We need the glossy white cover for the front of a robot vacuum's top, 300,000 a year. It hides the deck and traps the keypad.

Origin: the body's axis at the deck's top face; front is −y.
- Deck: 3 mm holes at (±110, −90). Slots 6.6 × 2.1 at (±60, −82.4) and (±62, −145.6), each with a catch edge 6.3 below the deck's top, at the rear of the rear pair and the front of the front pair.
- Keypad: flange 45 × 13 × 1.2 on the deck at (0, −140); its key bar, 41 × 9, rises to 3.4.
- Lid behind: edge at y −71.75, top at 3.2, to be flush.
- Scanner turret: radius 35.4 about (0, −72). It stands in a well of radius 47 in the deck, where a screw head at (0, −112.5) comes up level with the deck's top.
- Bumper: inner edge at radius 168.2, and it moves back 3, or 1.5 with a turn of 1° either way about (0, −146.5).

People lean on it and press the keys. It must go on without tools.

The face is what the buyer sees, so it is polycarbonate, moulded with the polished side in the cavity.

The outer radius is 164.5. The bumper's edge comes back to 165.2 at the nose, which leaves 0.7; turned, it shifts √(2.56² + 1.5²) = 2.96 and leaves 0.74 at a flank. Shrinkage that varies by 0.1% moves each of the two edges by 0.17, together 0.33. A radius of 165 would leave only 0.2, and a knock could then land on the trim. The lid continues the same circle, so its designer is asked to bring its radius down from 165 to 164.5 too. The rear edge stops 0.5 short of the lid, and a cut of 38 radius clears the turret.

The plate is 2.8 thick and held 0.4 off the deck. Its rim, low ribs and the pads at the clips stand on the deck and carry a leaning hand. A through opening of 41.4 × 9.4 lets the key bar out, and a recess round it holds the flange down.

Two 2.8 pegs locate the trim and four clips hold it. The pegs are 220 apart, and shrinkage that varies by 0.1% changes that by 0.22 in the trim and by 0.22 in the deck, together 0.44. The 3 mm holes allow only 0.2, so the trim may not go on. Before the deck's mould is made, both holes must become slots, 3 wide and 3.3 long in x, which allow 0.5. Each clip is about 1.1 thick and 6.8 long to its barb, and bends 0.55 on the way in: 1.5 × 1.1 × 0.55 / 6.8² = 2% strain, which polycarbonate stands if the root is rounded. A sharp corner on the side that is stretched would at least double the strain there, and the clip could crack, so each root has a 0.5 fillet on that side. The face of a straight clip would lie within 0.1 of the slot's edge and leave the fillet no room. Each clip therefore starts 0.5 further from that edge and leans toward it down to its barb, and the fillet ends at least 0.1 short of the slot's edge. The barb's upper side slopes, so the trim can be pulled off again. A slide in the mould forms each barb.

The model, in FreeCAD:

```python
"""Front trim. Heights are from the floor: the deck's top, the brief's zero, is at z = 80.3."""

from math import radians, sin, tan

import FreeCAD as App
import Part
from FreeCAD import Vector

DRAFT = 0.7
DECK_Z = 78.3
DECK_TOP = 80.3
LID_R = 164.5  # leaves 0.7 to the bumper when it is pushed in
LID_Z = 80.7
LID_TOP = 83.5
TRIM_PEGS, TRIM_CLIPS, CLIP_Z = [(-110, -90), (110, -90)], [(-60, -82, 1), (60, -82, 1), (-62, -146, -1), (62, -146, -1)], 74  # a clip's third number: the way it faces
LIDAR = (0, -72)
TURRET_R = 35
WELL_R = 47
KEYS_Y = -140
KEYPAD_Z = 81.5


def outline(*corners):
    """A polygon; a third number at a corner is its radius."""
    ends = []
    for before, here, after in zip(corners[-1:] + corners[:-1], corners, corners[1:] + corners[:1]):
        at = Vector(*here[:2])
        if len(here) == 2 or not here[2]:
            ends.append((at, None, at))
            continue
        back, ahead = (Vector(*before[:2]) - at).normalize(), (Vector(*after[:2]) - at).normalize()
        half = back.getAngle(ahead) / 2
        middle = at + (back + ahead).normalize() * (here[2] / sin(half) - here[2])
        ends.append((at + back * (here[2] / tan(half)), middle, at + ahead * (here[2] / tan(half))))
    edges = []
    for (start, middle, end), following in zip(ends, ends[1:] + ends[:1]):
        if middle is not None:
            edges.append(Part.Arc(start, middle, end).toShape())
        if (following[0] - end).Length > 1e-6:
            edges.append(Part.LineSegment(end, following[0]).toShape())
    return Part.Face(Part.Wire(edges))


def tile(at, length, width, radius, z0, z1):
    """A rounded rectangle about its middle, from z0 to z1."""
    x0, x1 = at[0] - length / 2, at[0] + length / 2
    y0, y1 = at[1] - width / 2, at[1] + width / 2
    face = outline((x0, y0, radius), (x1, y0, radius), (x1, y1, radius), (x0, y1, radius))
    face.translate(Vector(0, 0, z0))
    return face.extrude(Vector(0, 0, z1 - z0))


def turned(*profile):
    """A solid of revolution about z from (r, z) corners, with radii as in an outline."""
    face = outline(*profile)
    face.Placement = App.Placement(Vector(0, 0, 0), App.Rotation(Vector(1, 0, 0), 90))
    return face.revolve(Vector(0, 0, 0), Vector(0, 0, 1), 360)


def top_plate():
    """The front trim: part of a disc with a rounded edge, cut round the turret."""
    plate = turned((0, LID_Z), (LID_R - 1.5, LID_Z), (LID_R - 1.45, DECK_TOP), (LID_R, DECK_TOP), (LID_R - 0.05, LID_TOP, 1.2), (0, LID_TOP))
    base = Vector(0, 0, DECK_TOP)
    rib = Part.makeCylinder(113.2, LID_Z - DECK_TOP, base).cut(Part.makeCylinder(112, LID_Z - DECK_TOP, base))
    rib = rib.cut(Part.makeCylinder(WELL_R + 2, 20, Vector(*LIDAR, 70)))
    half = Part.makeBox(360, LIDAR[1] - 0.25 + 180, 20, Vector(-180, -180, 70))
    half = half.cut(Part.makeCylinder(TURRET_R + 3, 20, Vector(*LIDAR, 70)))
    return plate.fuse(rib).common(half)


part = top_plate()
part = part.cut(tile((0, KEYS_Y), 41.4, 9.4, 4.6, LID_Z, LID_TOP))
part = part.cut(tile((0, KEYS_Y), 45.4, 13.4, 6.2, LID_Z, KEYPAD_Z))

added = []
peg_length = LID_Z - (DECK_Z - 0.5)
for x, y in TRIM_PEGS:
    added.append(Part.makeCone(1.4, 1.4 - peg_length * tan(radians(0.5)), peg_length, Vector(x, y, LID_Z), Vector(0, 0, -1)))

# a clip leans the way it faces, so that the fillet at its root, on the side that is stretched, has room in the deck's slot; its top is sunk into the pad
clip = [(0.9, DECK_TOP + 0.2), (0.9, DECK_TOP + 0.02), (0.05, DECK_TOP + 0.02, 0.5), (0.5, CLIP_Z + 0.05), (1.2, CLIP_Z - 0.5), (1.2, CLIP_Z - 0.8), (0.3, CLIP_Z - 2), (-0.45, CLIP_Z - 2), (-1.05, DECK_TOP + 0.2)]
clip_top, clip_tip = DECK_TOP + 0.2, CLIP_Z - 2
half_tip = 3 - (clip_top - clip_tip) * tan(radians(DRAFT))
for x, y, way in TRIM_CLIPS:
    y0, y1 = sorted((y - 2 * way, y + 9.7 * way))
    pad = Part.makeBox(8, y1 - y0, LID_Z - DECK_TOP, Vector(x - 4, y0, DECK_TOP))
    added.append(pad.common(Part.makeCylinder(LID_R - 0.7, 20, Vector(0, 0, 70))))

    profile = outline(*[(y + way * a, *rest) for a, *rest in clip])
    profile.Placement = App.Placement(Vector(x - 4, 0, 0), App.Rotation(Vector(1, 1, 1), 120))  # drawn in (y, z)
    sides = Part.Face(Part.makePolygon([
        Vector(x - 3, y - 4, clip_top),
        Vector(x + 3, y - 4, clip_top),
        Vector(x + half_tip, y - 4, clip_tip),
        Vector(x - half_tip, y - 4, clip_tip),
        Vector(x - 3, y - 4, clip_top),
    ])).extrude(Vector(0, 8, 0))
    added.append(profile.extrude(Vector(8, 0, 0)).common(sides))

result = part.multiFuse(added).removeSplitter()
Part.show(result)
```
